This part closes one end of a bench-top deck made of five extruded planks laid side by side, ties them together and carries two lifting handles. Take the middle of the deck's end face as datum, x across the deck and y up: the deck is 600 mm wide and 30 mm thick, the part must lie flush with its top and underside, and the planks offer 20 M6 threads, 15 mm deep, at y = 0 and every 30 mm from x = -285 to 285. Each handle has two 8 mm round feet with M4 threads 10 mm deep, 100 mm apart and centred at x = ±224; their height is open. A handle may be pulled upward with 200 N, 46 mm out from the part. Hands and sleeves brush the outside, indoors. We need 400 a year.

The outline is a plain 600 × 30 mm bar, so I saw it from 8 mm flat 6061-T6, chamfer and drill it, and anodise it. Sawing alone would leave its outer edges and corners square and sharp, just where hands and sleeves brush past. So every edge that does not lie against the planks has a 0.5 mm chamfer, cut before anodising. At the deck's corners this bares 0.5 mm tips of the outer planks' sawn ends, and I ask the planks' designer to have these filed off when the ends are deburred.

The 20 M6 holes are countersunk from outside, so no screw head stands out to catch a hand. An M6 × 20 screw then reaches 12 mm into the plank. The four M4 holes are countersunk from the inner face, because their heads must lie flush against the planks; an M4 × 16 screw reaches 8 mm into the handle.

The handle feet cannot sit on the centre line. At x = 174 a foot would be 9 mm from the M6 screw at 165, whose head has a radius of 6.7 mm, and the foot needs 4 mm more. Raising the handle holes by 7 mm makes the distance √(9² + 7²) = 11.4 mm, which leaves 0.7 mm between foot and head.

CAD program (CadQuery, mm):

```python
"""End strip."""

import cadquery as cq

CLEAR = {4: 4.5, 6: 6.6}
SINK = 2.24  # ISO 10642 head, in diameters
DECK_W = 600
CELL = 30
STRIP_T = 8
SLOTS_Y = [CELL * (k + 0.5) - DECK_W / 2 for k in range(DECK_W // CELL)]
HANDLE_SPAN = 100
HANDLE_Y = 224
HANDLE_RISE = 7

HANDLE_HOLES = [(s * HANDLE_Y + e * HANDLE_SPAN / 2, HANDLE_RISE) for s in (-1, 1) for e in (-1, 1)]


def make_end_strip():
    return (
        cq.Workplane("XY")
        .box(DECK_W, CELL, STRIP_T, centered=(True, True, False))
        .edges("not <Z")
        .chamfer(0.5)  # all edges but those against the planks
        .faces(">Z")
        .workplane(origin=(0, 0, 0))
        .pushPoints([(x, 0) for x in SLOTS_Y])
        .cskHole(CLEAR[6], SINK * 6, 90)
        .faces("<Z")
        .workplane(origin=(0, 0, 0))
        .pushPoints([(x, -y) for x, y in HANDLE_HOLES])  # y points the other way, seen from below
        .cskHole(CLEAR[4], SINK * 4, 90)
    )


result = make_end_strip()
```
